- Pushes a microplate against the far end of its pocket, so that it can't rattle while shaken. The user puts it in and lifts it out straight up, with one hand.
- Datum: an M2.5 thread in the pocket's floor.
- The plate's flange is 2.5 mm high; its side stands 11.3 mm from the thread. The plate's length and width may each be 0.5 mm over or under (ANSI/SLAS 1), which moves that side as much. The pocket's wall stands 10.7 mm from the thread at one place and 6.8 mm at the other two.
- A channel 6.4 mm wide leads from the thread to the pocket. It runs on 5 mm behind the thread.
- Plate: 0.1 kg filled, shaken at 3.9 m/s², so 0.4 N.
- Buffer splashes, disinfectant.
- Three in each machine, 3,000 a year.

It needs more than 0.4 N sideways and nothing that hooks over the flange, because the plate must lift straight out. A hairpin does this: the strip rises 11 mm, turns over and comes down again to a nose 1.7 mm above the floor, on the flange's side.

The long way up and down makes a soft spring from 0.3 x 5 mm strip. It gives about 2.8 N/mm; the nose's corner is set 1.1 mm past the flange and its rounding takes back 0.1 mm, so it presses a plate of nominal size with about 2.8 N. The bending stress, 2.8 x 9.3 / 0.075, is about 350 MPa, low for 301 spring strip, which also stands the buffer.

The shortest plate sets this size. With the corner only 0.6 mm past the flange, a plate 0.5 mm under size would be pressed with less than 0.1 N, against the 0.4 N needed; with 1.1 mm it gets 1.4 N. The longest plate gets 4.2 N, at about 520 MPa, which spring strip still stands. It also pushes the nose down as it pushes it back, so the tail is only 1 mm long: at 1.3 mm it would touch the floor.

The descending leg leans 15 degrees and starts outside the line of the flange, so a plate set down from above slides along it. The tail turns back below the nose. Bends have a 1.2 mm inside radius, four thicknesses, to avoid cracks. A 2.7 mm hole takes the screw.

The model, in FreeCAD:

```python
"""Plate clip. A hairpin, drawn free; the screw hole is its origin. The plate slides down its 15 degree ramp, which starts outside the line of the flange,
and its nose presses the side of a nominal plate's flange with 2.8 N, so that it has nothing to hook over."""

from math import cos, radians, sin
import FreeCAD as App
import Part
from FreeCAD import Vector

CLIP_W, CLIP_T, CLIP_REACH, CLIP_HEEL, CLIP_H, CLIP_TURN, CLIP_NOSE, CLIP_BITE = 5, 0.3, 11.3, 6.3, 11, 3.4, 1.7, 1.1


def bent(points, t, r=None):
    """The section of a bent sheet from its middle line; the inside radius is one thickness unless given."""
    points = [Vector(x, 0, z) for x, z in points]
    radius = (r or t) + t / 2
    along = [(b - a).normalize() for a, b in zip(points, points[1:])]
    across = [Vector(0, 1, 0).cross(u) for u in along]
    sides, starts, ends = [], [], []
    for offset in (t / 2, -t / 2):
        edges = []
        start = at = points[0] + across[0] * offset
        for i in range(1, len(points) - 1):
            u, v = along[i - 1], along[i]
            side = 1 if across[i - 1].dot(v) > 0 else -1
            inward = (v - u).normalize()
            centre = points[i] + inward * (radius / cos(u.getAngle(v) / 2))
            bend = radius - side * offset
            first = centre - across[i - 1] * (side * bend)
            last = centre - across[i] * (side * bend)
            edges.append(Part.LineSegment(at, first).toShape())
            edges.append(Part.Arc(first, centre - inward * bend, last).toShape())
            at = last
        end = points[-1] + across[-1] * offset
        edges.append(Part.LineSegment(at, end).toShape())
        sides.append(edges)
        starts.append(start)
        ends.append(end)
    tip = Part.LineSegment(ends[0], ends[1]).toShape()
    foot = Part.LineSegment(starts[1], starts[0]).toShape()
    return Part.Face(Part.Wire(sides[0] + [tip] + sides[1][::-1] + [foot]))


z, turn, nose, tail = CLIP_T / 2, -CLIP_HEEL - CLIP_TURN, CLIP_T / 2 - CLIP_REACH - CLIP_BITE, radians(30)
line = [(3.5, z), (-CLIP_HEEL, z), (-CLIP_HEEL, CLIP_H), (turn, CLIP_H), (nose, CLIP_NOSE), (nose + 1.0 * sin(tail), CLIP_NOSE - 1.0 * cos(tail))]
section = bent(line, CLIP_T, 4 * CLIP_T)
section.translate(Vector(0, -CLIP_W / 2, 0))
clip = section.extrude(Vector(0, CLIP_W, 0))
clip = clip.cut(Part.makeCylinder(2.7 / 2, CLIP_T))

result = clip
Part.show(result)
```
